- Carries the mechanism of a slide autoloader, a unit of 40 kg that is lifted onto its dock by hand.
- Datum: carousel axis, x right, y back, mm.
- Carousel, up to 20 kg: housing on four M5 screws, 67 mm circle; a 32 mm nut hangs 6 below the floor's top.
- Belt shaft at (-55.8, 119.6): slides 5.5 towards the carousel and 1.5 away; its nut is 15 across corners.
- Lift column: two 5 mm dowels at (216, 141) and (264, 141), their spacing true to ±0.1; it must stand square to the fork's path.
- Lift motor, 42 square, at (305, 141), reaching 9 below the floor's top.
- Feet, M8 studs: x -175/295, y -190/170.
- Dock pin, 8 mm: (343, -85).
- Screws from below: column, four M6, 48 x 22 mm about (240, 141); posts, M5, at (-105, 207), (330, 207), (-140, -180), (345, -185) and (-140, 0); plinth, M4, x -175/285, y -115/75.
- Screws from above: dock, M6, 55 before and behind its pin; shoe of the post at (345, -185), M5, 19.5 before and behind it; belt shaft's housing, four M4, 28 mm along its slide and 44 across, centred 2 nearer the carousel than the shaft; carousel motor, M4, at (-168, 204) and (-138, 204); door catch, M4, at (-29, -196) and (-1, -196); tray, M4, at (175, -50) and (295, -50); circuit board, M3, x 0/130, y 110/190.
- Room: x -199 to 369, y -224 to 232, and forward to -249 between x -67 and 337.
- 200 needed yearly.

People lift this unit, so weight counts. A 10 mm plate of 6061 weighs about 7 kg; steel of equal stiffness would be 7 mm thick and weigh twice that. With 20 kg between feet 470 mm apart, the plate sags about 200 × 470³/(48 × 69,000 × 37,800) = 0.17 mm.

Ten millimetres also hides what hangs down. The carousel's nut sits in a 38 mm hole, the belt shaft's nut in an 18 mm wide slot that follows its travel, and the motor in a 46 mm square opening.

The outline and openings are laser-cut, and the threads are drilled and tapped in a jig. The column's dowels need more care. Two round holes would jam when the spacing is 0.1 mm out, so the first is reamed to 5.02 mm and the second is a milled slot, 5.04 mm wide with 2 mm of travel, pointing at the first. It holds the column's angle and forgives the distance. The dock pin's hole is reamed too, to 8.05 mm, as a laser can't hold that fit in 10 mm plate.

The part in CadQuery (millimetres):

```python
"""Loader base. The carousel's axis, the brief's datum, is at (-385, 235) here; z = 0 is the plate's underside."""

import math
import cadquery as cq


def tan(degrees):
    return math.tan(math.radians(degrees))


def mid(span):
    return (span[0] + span[1]) / 2


def size(span):
    return span[1] - span[0]


def both(half, centre=0):
    return (centre - half, centre + half)


def polar(radius, degrees, centre=(0, 0)):
    return (centre[0] + radius * math.cos(math.radians(degrees)), centre[1] + radius * math.sin(math.radians(degrees)))


def grid(pitch_x, pitch_y, centre=(0, 0)):
    """The four corners of a rectangle of holes, round its centre."""
    return [(x, y) for x in both(pitch_x / 2, centre[0]) for y in both(pitch_y / 2, centre[1])]


def circle_of(count, diameter, start=0, centre=(0, 0)):
    return [polar(diameter / 2, start + 360 * k / count, centre) for k in range(count)]


def shifted(points, origin):
    return [(origin[0] + x, origin[1] + y) for x, y in points]


CLEAR = {2.5: 2.9, 3: 3.4, 4: 4.5, 5: 5.5, 6: 6.6, 8: 9}  # ISO 273 medium
PRESS = 0.02
NEMA_17_FACE = 42
DOWEL_TRAVEL, DOWEL_PLAY = 2, 0.04  # the slot for the second dowel of a pair points at the first: its room along and across
WALL = 4.4
DRAFT = 0.6
EDGE_R = 14
CREASE_Z = 270
LOADER_XS, LOADER_BACK, LOADER_TOP = (-595, -4.5), 478, 530
LOADER_FLOOR, LOADER_PLINTH_TOP = 29, 236
BAY_X = (-462, -38)
BAY_FRONT = -24
BAY_R = 10
BAY_DEPTH = 66
PLINTH_Z = 15
PLINTH_WALL = 4
PLINTH_GAP = 0.6
CHASSIS_Z = PLINTH_Z + PLINTH_WALL
PLATE_T = LOADER_FLOOR - CHASSIS_Z
BOSS_H = 8
DOOR_AXIS = (BAY_X[1] - BAY_R, BAY_FRONT + BAY_R)
HINGE_NOSE = 3.6
HINGE_REBATE = 3.1
CATCH_AT = (-400, 72)
CATCH = (40, 20, 26)
STRIKE_T = 3
CATCH_ANGLE, CATCH_PITCH = (40, 55, 4), 28
POST, PANEL_T, COVER_SPACER, COVER_SCREW_DROP = 15, 1.5, 20, 36

LIP_Y = LOADER_BACK - WALL - (LOADER_TOP - COVER_SCREW_DROP - CREASE_Z) * tan(DRAFT)  # the inside of the cover's rear lip
PANEL_Y = LIP_Y - COVER_SPACER
HINGE_POST = (DOOR_AXIS[0] + HINGE_NOSE - HINGE_REBATE + POST / 2, 50)
SHOE_PITCH = 39
REAR_POSTS = [(x, PANEL_Y - PANEL_T - POST / 2) for x in (-490, -55)]
POSTS = [*REAR_POSTS, (-525, 55), HINGE_POST]
FEET = grid(470, 360, (-325, 225))
PLINTH_SCREWS = grid(460, 190, (-330, 215))
DOCK_Y = 150
DOCK_SCREWS, DOCK_PINS, DOCK_PIN_D = grid(84, 110), [(-42, 0), (42, 0)], 8
LINE_Y = 235
CAROUSEL = (-385, LINE_Y)
MAIN_LIP_BORE, MAIN_SCREW = 37, 5
COUNTER_LIP_BORE, COUNTER_SCREW = 17, 4
MAIN_BOLTS, COUNTER_SLOTS, COUNTER_TRAVEL = circle_of(4, 67, 45), grid(28, 44), (-5.5, 1.5)  # the countershaft slides in to let its belt over the flanges, and out to tension it
COUNTER_WAY = 115
COUNTER_AT = polar(132, COUNTER_WAY, CAROUSEL)  # a 420 mm belt of 3 mm pitch
CAROUSEL_MOTOR = polar(104.5, 158, COUNTER_AT)  # a 280 mm belt of 2 mm pitch
BRACKET_SCREWS = [(-15, 45), (15, 45)]
HOME_POST = (CAROUSEL[0] - 140, LINE_Y)
TRAY_AT = (-150, 185)
TRAY_SCREWS = [(-60, 0), (60, 0)]
FORK_X = -110
COLUMN_X = (-70, 0)
COLUMN_Y = (121, 161)
COLUMN_DOWEL_D = 5
COLUMN_SCREWS, COLUMN_DOWELS = grid(48, 22, (mid(COLUMN_X), mid(COLUMN_Y))), [(x, mid(COLUMN_Y)) for x in both(24, mid(COLUMN_X))]
SCREW_AT = (30, mid(COLUMN_Y))
STEPPER_BOARD = (140, 90)
BOARD_AT = (-320, 385)
BOARD_INSET = 5


def patch(xs, ys, radius):
    """A rounded rectangle between two spans, as thick as the plate."""
    return (
        cq.Workplane("XY", origin=(0, 0, PLATE_T))
        .moveTo(mid(xs), mid(ys))
        .rect(size(xs), size(ys))
        .extrude(-PLATE_T)
        .edges("|Z")
        .fillet(radius)
    )


DOOR_BOSS_Y = BAY_FRONT + WALL + BOSS_H


def plinth_plan(inset):
    """The plinth's outline at its foot; at its rim it just clears the cover."""
    near = WALL + PLINTH_GAP + inset + (2 * LOADER_PLINTH_TOP - CREASE_Z - PLINTH_Z) * tan(DRAFT)
    body = patch((LOADER_XS[0] + near, LOADER_XS[1] - near), (near, LOADER_BACK - near), EDGE_R - WALL + 1 - inset)
    near = WALL + 2 * PLINTH_GAP + inset
    bay = patch((BAY_X[0] + near, BAY_X[1] - near), (BAY_FRONT + near, BAY_DEPTH), BAY_R - inset)
    return body.union(bay)


def docked(points):
    """Those of the dock plate's holes that lie under this cabinet."""
    return [(x, DOCK_Y + y) for x, y in points if x < 0]


COLUMN_AT = shifted(COLUMN_SCREWS, (FORK_X, LINE_Y))
COLUMN_DOWELS_AT = shifted(COLUMN_DOWELS, (FORK_X, LINE_Y))
BOARD_POSTS = grid(STEPPER_BOARD[0] - 2 * BOARD_INSET, STEPPER_BOARD[1] - 2 * BOARD_INSET, BOARD_AT)
SHOE_SCREWS = [(HINGE_POST[0], y) for y in both(SHOE_PITCH / 2, HINGE_POST[1])]
CATCH_Y = DOOR_BOSS_Y + STRIKE_T + CATCH[1]
CATCH_FEET = [(x, CATCH_Y + CATCH_ANGLE[0] - 12) for x in both(CATCH_PITCH / 2, CATCH_AT[0])]
MOTOR_BRACKET_AT = shifted(BRACKET_SCREWS, CAROUSEL_MOTOR)
MAIN_SCREWS = shifted(MAIN_BOLTS, CAROUSEL)
COUNTER_SCREWS = [polar(y, COUNTER_WAY + 90, polar(x + mid(COUNTER_TRAVEL), COUNTER_WAY, COUNTER_AT)) for x, y in COUNTER_SLOTS]
TRAY_FEET = shifted(TRAY_SCREWS, TRAY_AT)
LIFT_SCREW_AT = (FORK_X + SCREW_AT[0], LINE_Y + SCREW_AT[1])

# The cabinet's floor plate, with the holes that both cabinets have.
plate = (
    plinth_plan(PLINTH_WALL + 1)
    .pushPoints(FEET).hole(8)
    .pushPoints(POSTS).hole(CLEAR[5])
    .pushPoints(PLINTH_SCREWS).hole(4)
    .pushPoints(docked(DOCK_SCREWS)).hole(CLEAR[6])
    .pushPoints(docked(DOCK_PINS)).hole(DOCK_PIN_D + 0.05)
)

plate = (
    plate
    .pushPoints([CAROUSEL]).hole(MAIN_LIP_BORE + 1)
    .pushPoints([polar(mid(COUNTER_TRAVEL), COUNTER_WAY, COUNTER_AT)])
    .slot2D(size(COUNTER_TRAVEL) + COUNTER_LIP_BORE + 1, COUNTER_LIP_BORE + 1, COUNTER_WAY)
    .cutBlind(-PLATE_T)
    .pushPoints(MAIN_SCREWS).hole(MAIN_SCREW)
    .pushPoints(COUNTER_SCREWS).hole(COUNTER_SCREW)
    .pushPoints(COLUMN_AT).hole(CLEAR[6])
    .pushPoints(BOARD_POSTS).hole(3)
    .pushPoints([HOME_POST]).hole(CLEAR[5])
    .pushPoints(SHOE_SCREWS).hole(5)
    .pushPoints(MOTOR_BRACKET_AT + CATCH_FEET + TRAY_FEET).hole(4)
    .cut(patch(*[both(NEMA_17_FACE / 2 + 2, c) for c in LIFT_SCREW_AT], 5))
)

# A reamed hole for the first dowel, and a slot that holds the second across only.
first, second = COLUMN_DOWELS_AT
plate = (
    plate
    .pushPoints([first]).hole(COLUMN_DOWEL_D + PRESS)
    .pushPoints([second])
    .slot2D(DOWEL_TRAVEL + COLUMN_DOWEL_D + DOWEL_PLAY, COLUMN_DOWEL_D + DOWEL_PLAY)
    .cutBlind(-PLATE_T)
)

result = plate
```
